This plate holds a gearmotor on a robot's deck and lets its belt be fitted and drawn taut, to 500 N in each run; 200 a year, under a cover. From the gearhead's axis in its working place, with the driven shaft 162 mm to the front, the deck has M6 threads 29 mm ahead and 15 mm behind, 37 mm to each side, and two walls stand 45 mm to each side. A window in the deck, 60 mm wide and from 77 mm ahead to 35 mm behind, takes the pilot, the pulley and the heads of the gearhead's screws, which go in from below. The gearhead stands on the plate with a 60 mm square flange, M5 threads on Ø70 and a Ø50 pilot that reaches 20 mm down, it reacts up to 20 N m, and the belt slips over its pulley's rim only when the motor is 6.6 mm forward.

The belt needs 6.6 mm of slack, so the four M6 slots let the plate go 10 mm forward and also 2 mm back past the taut place.

The pull is 2 × 500 = 1,000 N, too much to hold by hand while the screws are tightened. Two M4 jack screws in the rear edge therefore bear on the rear clamp screws and draw the plate back, with about 500 N each. This sets the thickness: 8 mm leaves 2 mm of steel above and below an M4 thread.

The plate is laser-cut from mild steel, drilled, tapped in its edge and zinc plated. It measures 80 × 89 mm, which leaves 0.5 mm to each wall. The hole for the pilot is 50.3 mm. The clamp screws' 12 mm washers pass the gearhead's flange by 1 mm.

The part in CadQuery (millimetres):

```python
"""Roll motor plate. Two jack screws in its rear edge bear on the rear clamp screws and draw it back, until each run of the belt pulls 500 N."""

import cadquery as cq

SLOT_SLACK, SLOT_TAKE_UP = 10, 2  # a motor slides so far forward to take its belt over the flange, and so far back past the taut place
front, rear, half, t, corner, screw, screw_x, screw_y = -43, 37, 44.5, 8, 3, 6, (-29, 15), 37
GEARHEAD_SCREWS = 70
GEARHEAD_PILOT = (50, 20)
CLEAR = {3: 3.4, 4: 4.5, 5: 5.5, 6: 6.6, 8: 9}


def plate_screws(x=0):
    return [(x + u, way * screw_y) for u in screw_x for way in (-1, 1)]


def slotted_plate(pilot):
    body = (
        cq.Workplane("XY")
        .center((front + rear) / 2, 0)
        .rect(rear - front, 2 * half)
        .extrude(t)
        .edges("|Z")
        .fillet(corner)
    )
    bore = cq.Workplane("XY").circle(pilot / 2 + 0.15).extrude(t)
    slots = (
        cq.Workplane("XY")
        .pushPoints(plate_screws((SLOT_SLACK - SLOT_TAKE_UP) / 2))
        .slot2D(SLOT_SLACK + SLOT_TAKE_UP + CLEAR[screw], CLEAR[screw])
        .extrude(t)
    )
    return body.cut(bore).cut(slots)


jack_holes = (
    cq.Workplane("YZ", origin=(rear, 0, t / 2))
    .pushPoints([(way * screw_y, 0) for way in (-1, 1)])
    .circle(4 / 2)
    .extrude(-(rear - screw_x[1] - SLOT_SLACK - 2))
)
gearhead_holes = (
    cq.Workplane("XY")
    .polarArray(GEARHEAD_SCREWS / 2, 45, 360, 4)
    .circle(CLEAR[5] / 2)
    .extrude(t)
)

result = slotted_plate(GEARHEAD_PILOT[0]).cut(gearhead_holes).cut(jack_holes)
```
